This is the last gear and the output of a micro steering servo, 1,500 a year: it takes 0.127 N m at stall from a hardened 9-tooth, module 0.2 pinion of 2.38 mm tip diameter, 3.78 mm from its axis, and turns a steering horn that stands in the open. Heights count from the underside of its toothed wheel: the pinion's teeth are free up to 2.35, the case leaves 3.08 mm radius round the wheel up to 2.45, a 4.0 mm bush runs from 3.05 to 4.25 in a 5.0 mm bore that is open from 2.45 up, and the horn needs a 28-tooth, 3.9 mm spline ending at 7.4 with an M1.6 screw. From below a 1.2 mm shaft with a 0.2 mm flat on its last 1.0 mm enters to 2.0 and takes 100 N of end push, and the case has an arc recess from 2.45 to 3.15, with 0.8 mm round ends centred 2.28 mm out, that must stop the part 95 degrees either side of front (-y, with the shaft's flat toward +x and the pinion behind the axis); the ratio is 28:9.

Wheel, stop, journal and spline all carry the same torque, so I make them one piece. Module 0.2 teeth and a fine spline with a lug between them suit metal injection moulding. The teeth carry 44 N, about 1,650 MPa on the flanks at the pitch point, and the spline is exposed, so the steel is hardened stainless 420.

The wheel has 28 teeth, 5.94 mm across and 2.3 mm thick. Above it a 4.5 mm hub, 0.65 mm high, runs against the bush with 0.1 mm of float and carries the lug, rounded to 0.8 mm to match the recess ends. The journal is ground to 3.985 mm, which leaves 0.015 mm in the bush and lets the 3.9 mm spline pass through.

The shaft's socket starts round, as a pilot, and becomes flatted above 1.1 mm. Its floor takes the end push. The M1.6 thread is 3.2 mm deep, and 1.2 mm of solid metal remains between its drill point and the socket.

The model, in CadQuery:

```python
"""Output gear."""

import math
import cadquery as cq

EDGE_BREAK = 0.1
VAULT_R = 3.08
STOP_R = 0.8
MOTOR_CENTRES, PIN_Y = 3.42, 3.78
# module, pinion, wheel, centres, pinion_shift, pinion_d, wheel_d, face, backlash
MESHES = [
    (0.12, 9, 48, MOTOR_CENTRES, 0.45, 1.41, 5.88, 0.45, 0.04),
    (0.12, 12, 51, PIN_Y, 0.55, 1.81, 6.2, 0.7, 0.035),
    (0.15, 13, 37, PIN_Y, 0.6, 2.42, 5.7, 1.15, 0.025),
    (0.2, 9, 28, PIN_Y, 0.55, 2.38, 5.94, 2.3, 0.015),
]
PRESSURE_ANGLE = 20
TIP_CLEARANCE = 0.04
WHEEL_ROUND = 0.55
FACES = [face for *_, face, backlash in MESHES]
WHEEL_GAP, END_PLAY = 0.25, 0.1  # with every gear at the end of its float, the wheels stay 0.1 apart
DECK_Z = 13.7
PAD_H = 0.15
WHEEL_Z = [DECK_Z + PAD_H + sum(FACES[:k]) + k * WHEEL_GAP for k in range(4)]
SPLINE_TEETH, SPLINE_D, SPLINE_ROOT_D, SPLINE_L, SPLINE_TOP_Z, SPLINE_CHAMFER = 28, 3.9, 3.55, 2.5, 24.3, 0.3
HORN_SCREW_D, HORN_SCREW_PITCH, HORN_SINK_D = 1.6, 0.35, 2.3
HORN_THREAD_L, HORN_DRILL_L = 3.2, 4.0
OUTPUT_H = SPLINE_TOP_Z - WHEEL_Z[3]
JOURNAL_D, HUB_D, HUB_H, LUG_REACH = 3.985, 4.5, 0.65, 2.98
SOCKET_DEPTH, SOCKET_PLAY = 2.0, 0.02  # the flatted socket for the sensor shaft; retaining compound fills its play
SHAFT_D = 1.2
SHAFT_FLAT = 0.2
UPPER_FLAT_L = 1.0


def level(z):
    return cq.Workplane("XY", origin=(0, 0, z))


def polar(radius, degrees):
    return radius * math.cos(math.radians(degrees)), radius * math.sin(math.radians(degrees))


def thrust_hub():
    """The output gear's thrust hub with the stop lug."""
    lug = level(FACES[3]).center(0, STOP_R - VAULT_R).circle(STOP_R).extrude(HUB_H)
    reach = level(FACES[3]).circle(LUG_REACH).extrude(HUB_H)
    return lug.intersect(reach).union(level(FACES[3]).circle(HUB_D / 2).extrude(HUB_H))


def flatted_hole(play):
    radius = (SHAFT_D + play) / 2
    flat = radius - SHAFT_FLAT
    corner = math.sqrt(radius**2 - flat**2)
    return cq.Workplane("XY").moveTo(flat, -corner).threePointArc((-radius, 0), (flat, corner)).close()


def involute(angle):
    return math.tan(angle) - angle


def gear_outline(module, teeth, shift, tip, root, root_round, first_tooth, backlash=0.0):
    """Involute spur teeth between two radii, with round roots; the first tooth points to the angle given."""
    alpha = math.radians(PRESSURE_ANGLE)
    base = module * teeth / 2 * math.cos(alpha)

    def half(r):
        return math.degrees(
            (math.pi / 2 + 2 * shift * math.tan(alpha) - backlash / module) / teeth
            + involute(alpha)
            - involute(math.acos(min(1, base / r)))
        )

    foot = root + root_round * module
    flank = [foot + (tip - foot) * (k / 4) ** 1.5 for k in range(5)]
    outline = cq.Workplane("XY").moveTo(*polar(foot, first_tooth - half(foot)))
    for k in range(teeth):
        way = first_tooth + k * 360 / teeth
        outline = (
            outline.spline([polar(r, way - half(r)) for r in flank[1:]], includeCurrent=True)
            .threePointArc(polar(tip, way), polar(tip, way + half(tip)))
            .spline([polar(r, way + half(r)) for r in flank[-2::-1]], includeCurrent=True)
            .threePointArc(polar(root, way + 180 / teeth), polar(foot, way + 360 / teeth - half(foot)))
        )
    return outline.close()


MESH_WAYS = [270, 270, 90, 270]


def wheel_outline(stage):
    """The wheel takes the backlash, and the shift that the centres leave to it."""
    module, pinion, wheel, centres, pinion_shift, pinion_d, wheel_d, face, backlash = MESHES[stage]
    alpha = math.radians(PRESSURE_ANGLE)
    teeth = pinion + wheel
    working = math.acos(module * teeth / 2 * math.cos(alpha) / centres)
    shift = (involute(working) - involute(alpha)) * teeth / 2 / math.tan(alpha) - pinion_shift
    root = centres - pinion_d / 2 - TIP_CLEARANCE
    return gear_outline(module, wheel, shift, wheel_d / 2, root, WHEEL_ROUND, MESH_WAYS[stage] + 180 + 180 / wheel, backlash)


def spline_points():
    step = 360 / SPLINE_TEETH
    tooth = [(SPLINE_ROOT_D, -0.42), (SPLINE_D, -0.16), (SPLINE_D, 0.16), (SPLINE_ROOT_D, 0.42)]
    return [polar(d / 2, (k + share) * step) for k in range(SPLINE_TEETH) for d, share in tooth]


def turned(points):
    """A solid of revolution about Z from half its section."""
    return cq.Workplane("XZ").polyline(points).close().revolve(360, (0, 0), (0, 1))


spline_from = OUTPUT_H - SPLINE_L

# Spline with its chamfered end, on the journal
gear = level(spline_from).polyline(spline_points()).close().extrude(SPLINE_L)
gear = gear.cut(
    turned([
        (SPLINE_D / 2 - SPLINE_CHAMFER, OUTPUT_H),
        (SPLINE_D / 2 + SPLINE_CHAMFER, OUTPUT_H - 2 * SPLINE_CHAMFER),
        (SPLINE_D / 2 + SPLINE_CHAMFER, OUTPUT_H),
    ])
)
gear = gear.union(cq.Workplane("XY").circle(JOURNAL_D / 2).extrude(spline_from))

# Wheel, thrust hub and stop lug
gear = gear.union(wheel_outline(3).extrude(FACES[3])).union(thrust_hub())

# Socket for the sensor shaft: a round pilot, then the flat; the shaft's tip bears on its floor
pilot = cq.Workplane("XY").circle((SHAFT_D + SOCKET_PLAY) / 2).extrude(SOCKET_DEPTH - UPPER_FLAT_L + END_PLAY)
gear = (
    gear.cut(pilot)
    .faces("<Z")
    .edges(cq.selectors.NearestToPointSelector((0, 0, 0)))
    .chamfer(EDGE_BREAK)
)
gear = gear.cut(flatted_hole(SOCKET_PLAY).extrude(SOCKET_DEPTH))

# Countersunk M1.6 thread for the horn's screw
drill_d = HORN_SCREW_D - HORN_SCREW_PITCH
gear = gear.cut(
    turned([
        (0, OUTPUT_H),
        (HORN_SINK_D / 2, OUTPUT_H),
        (HORN_SCREW_D / 2, OUTPUT_H - (HORN_SINK_D - HORN_SCREW_D) / 2),
        (HORN_SCREW_D / 2, OUTPUT_H - HORN_THREAD_L),
        (drill_d / 2, OUTPUT_H - HORN_THREAD_L),
        (drill_d / 2, OUTPUT_H - HORN_DRILL_L),
        (0, OUTPUT_H - HORN_DRILL_L - 0.18 * drill_d),
    ])
)

result = gear
```
